Please look at the lock nut of our track tensioner. An M12 screw runs through a threaded steel block and pushes the idler forward. The lock nut should jam against the block, but there it sits between two cheek plates 39.8 mm apart, where no open spanner gets at it. We need a part that brings it out.

Datum: the block's rear face, distances rearwards along the screw. With the track taut, the cheeks end at 13 mm and the underside of the screw's head is at 36.5 mm. As the belt wears, head and cheeks both move forward by up to 14 mm; the nut must still fit then. The screw is a stock ISO 4017 M12 x 90. The nut is 6 high and 18 across flats. Tightening it puts about 5 kN on your part. It lives in mud. Two tensioners a machine, 300 parts a year.

A plain sleeve on the screw moves the nut's seat rearwards. Its length is squeezed from two sides. It must exceed 13 mm to bring the whole nut past the cheeks. At full take-up the screw's head stands at 36.5 - 14 = 22.5 mm. The nut needs 6 of that, and the screw may lack full thread for up to 5.3 mm under its head, so 22.5 - 6 - 5.3 = 11.2 mm is the most. The thread decides, so the sleeve is 11 mm long. At 16 mm the nut would sit 3 mm clear of the cheeks, but over the last 4.8 mm of take-up it could bind where the thread runs out, and then wouldn't lock. With the cheeks at 13 mm, 4 of the nut's 6 mm still stand out behind them, enough for a spanner at the 12 N m or so that give 5 kN.

The bore is 13 mm, an easy slide over M12. The outside is 20 mm, a little more than the nut's flats, so the nut has a full seat. Inside the chamfers the end faces keep 151 mm², and 5 kN gives 33 MPa.

It is drilled and parted from stainless 304 bar, which needs no coating in the mud. Both outer edges have a 0.5 mm chamfer.

The part in CadQuery (millimetres):

```python
"""Lock sleeve."""

import cadquery as cq

LOCK_SLEEVE = (13, 20, 11)  # bore, outside, length: at full take-up the nut still runs on full thread
EDGE = 0.5

bore, outside, length = LOCK_SLEEVE

result = (
    cq.Workplane("XY")
    .circle(outside / 2)
    .extrude(length)
    .faces("<Z or >Z")
    .edges()
    .chamfer(EDGE)
    .faces(">Z")
    .workplane(origin=(0, 0, length))
    .hole(bore)
)
```
